Inside a robot's cabinet, a wall must separate the liquid tank from a dry bay, carry a circuit board, and tie the cabinet's lid down to the deck.

Datum: the cabinet's centre, on its floor; x to the right, y forward.
- Deck threads M6 at x −110, y ±110, through the floor.
- Lid: underside at 314. M4 screws come down through it at x −106, y ±58.
- Tank: its left face is at x −87.5. When full it bulges and leans with about 110 N. It stands in a drip tray that leads leaks out of the cabinet; the tray's rim reaches x −92.3, up to 24 above the floor.
- A stop button's contacts reach in from the left to x −96.5.
- Board: on the dry side, centred 106 up, four M3 standoffs on 120 (y) × 60.
- The cabinet is 297 deep inside.

A sideways push on the robot's mast pulls each lid screw with about 210 N. Spills are possible. We build 200 a year.

Only 9 mm lie between the tank and the switch contacts, so the wall has to be sheet. It is 5052-H32 aluminium, 2 mm thick, which can't rust and so needs no paint, though chlorine spills must be wiped off before they pit it. It is laser-cut and folded, with the web from x −95 to −93.

The web is 252 mm long. Two feet turn out onto the deck bolts and two tabs under the lid, all toward the dry side, where a tool reaches them. Each is 32 mm wide. Between them the edges stop 6 mm short of floor and lid, so that only the tabs seat.

The lid's pull bends a foot most: 210 N × 15 mm = 3,150 N mm over 21 mm³ is 148 MPa, below the roughly 190 MPa at which this alloy yields. The upper tabs have an 11 mm lever and see 108 MPa.

The tank's lean calls for ribs. Reckoned as a strip 252 wide and 314 high, the bare web bows 0.8 mm under 110 N if its ends are held stiffly and 3.8 mm if they can turn, and feet and tabs hold them only in part. The stop button's contacts are 1.5 mm away, and bare metal across their terminals could disable the stop. The lean also turns the bare web's ends, which adds about 49 MPa to the foot's 148 and brings it to yield. So the wall has two upright ribs on its dry side: aluminium angles 10 × 10 × 2, 290 long, at y ±84, clear of board and contacts. Six closed-end 3.2 mm aluminium rivets hold each, 50 mm apart, with their low round heads toward the tank; the lowest sits 32 up, above the tray's rim. They raise the web's second moment of area from 168 to about 1,900 mm⁴. It then bows about 0.5 mm even if its ends can turn and the tank presses only at mid-height, which leaves 1 mm to the contacts. The lean then adds about 19 MPa to the foot, which makes 167 MPa, below yield.

Pressed-in M4 nuts take the lid's screws, because nobody can hold a loose nut there. Four 4.2 mm holes take the board's standoffs.

The part in build123d (millimetres):

```python
"""Partition. Keeps the tank from the dry bay, carries the circuit board, and ties the lid's left side to the deck.

z is measured from the ground: the brief's datum, on the cabinet's floor, lies at z 256.
"""

from build123d import *

CLEAR = {3: 3.4, 4: 4.5, 5: 5.5, 6: 6.6, 8: 9}  # ISO 273 medium
SUNK_HEAD = 2.24  # ISO 10642 head, in diameters
CLINCH_HOLE = {4: 5.4, 6: 8.7}
STANDOFF_HOLE = 4.2
FOAM_GAP = 4
PLATE_T = 8
COVER_TOP = 242
DECK_GAP = FOAM_GAP
DECK_Z = COVER_TOP + DECK_GAP
DECK_TOP = DECK_Z + PLATE_T
CABINET_W = 280
CABINET_L = 300
CABINET_TOP = 570
FLOOR_T = 2
CABINET_BOLTS = (220, 220)
FLOOR_TOP = DECK_TOP + FLOOR_T
PARTITION_X, PARTITION_L, PARTITION_FOOT, PARTITION_TAB, TAB_W, PARTITION_NUTS = -93, 252, 28, 22, 32, [(-106, -58), (-106, 58)]
MIST_BOARD_Z = 362
MIST_BOARD_HOLES = (120, 60)
RIB_W, RIB_T, RIB_L, RIB_Y, RIB_Z = 10, 2, 290, 84, 268  # aluminium angles; they keep the leaning tank from bowing the web into the stop's contacts
RIVET_HOLE, RIVETS_Z = 3.3, range(288, 539, 50)  # heads toward the tank, the lowest above the drip tray's rim at z 280
HANGING = (Align.CENTER, Align.CENTER, Align.MAX)
ON_WEB = (Align.MAX, Align.CENTER, Align.MIN)


def grid(size, at=(0, 0)):
    return [(at[0] + i * size[0] / 2, at[1] + j * size[1] / 2) for j in (-1, 1) for i in (-1, 1)]


def folded(plane, points, t, r):
    """The section of a sheet that lies to the left of the points, with square bends of inside radius r."""
    line = [Vector(p) for p in points]
    left = [(b - a).normalized().rotate(Axis.Z, 90) * t for a, b in zip(line, line[1:])]
    other = [line[0] + left[0], *(p + a + b for p, a, b in zip(line[1:], left, left[1:])), line[-1] + left[-1]]
    with BuildSketch(plane) as section:
        Polygon(*line, *other[::-1], align=None)
        for k in range(1, len(line) - 1):
            inner, outer = (other[k], line[k]) if left[k - 1].cross(left[k]).Z > 0 else (line[k], other[k])
            fillet(section.vertices().sort_by_distance(inner)[0], r)
            fillet(section.vertices().sort_by_distance(outer)[0], r + t)
    return section.sketch


def holes(places, d, depth=None, plane=Plane.XY, sunk=None):
    """Holes into the face on the plane. With a depth they have a flat floor; sunk names the countersunk screw."""
    with Locations(*[plane.location * Pos(p) for p in places]):
        if sunk:
            CounterSinkHole(d / 2, SUNK_HEAD * sunk / 2, depth, counter_sink_angle=90)
        else:
            Cylinder(d / 2, depth or 1000, align=HANGING, mode=Mode.SUBTRACT)


def top(z):
    return Plane.XY.offset(z)


x, bolts, relief = PARTITION_X, grid(CABINET_BOLTS)[::2], 3 * FLOOR_T
with BuildPart() as part:
    channel = [(x - PARTITION_FOOT, FLOOR_TOP), (x, FLOOR_TOP), (x, CABINET_TOP), (x - PARTITION_TAB, CABINET_TOP)]
    extrude(folded(Plane.XZ, channel, FLOOR_T, FLOOR_T), PARTITION_L / 2, both=True)
    for z, tabs in ((FLOOR_TOP, bolts), (CABINET_TOP - relief, PARTITION_NUTS)):
        with BuildSketch(top(z)):
            Rectangle(CABINET_W, CABINET_L)
            with Locations([(0, y) for _, y in tabs]):
                Rectangle(CABINET_W, TAB_W, mode=Mode.SUBTRACT)
        extrude(amount=relief, mode=Mode.SUBTRACT)
    holes(bolts, CLEAR[6], plane=top(FLOOR_TOP + FLOOR_T))
    holes(PARTITION_NUTS, CLINCH_HOLE[4], FLOOR_T, top(CABINET_TOP))
    holes(grid(MIST_BOARD_HOLES, (0, MIST_BOARD_Z)), STANDOFF_HOLE, FLOOR_T, Plane.YZ.offset(x))
    for side in (-1, 1):  # the ribs are riveted on, and drawn as one with the sheet
        with Locations((x - FLOOR_T, side * RIB_Y, RIB_Z)):
            Box(RIB_T, RIB_W, RIB_L, align=ON_WEB)
        with Locations((x - FLOOR_T, side * (RIB_Y + (RIB_W - RIB_T) / 2), RIB_Z)):
            Box(RIB_W, RIB_T, RIB_L, align=ON_WEB)
    holes([(side * (RIB_Y - RIB_T / 2), z) for side in (-1, 1) for z in RIVETS_Z], RIVET_HOLE, FLOOR_T + RIB_T, Plane.YZ.offset(x))

result = part.part
```
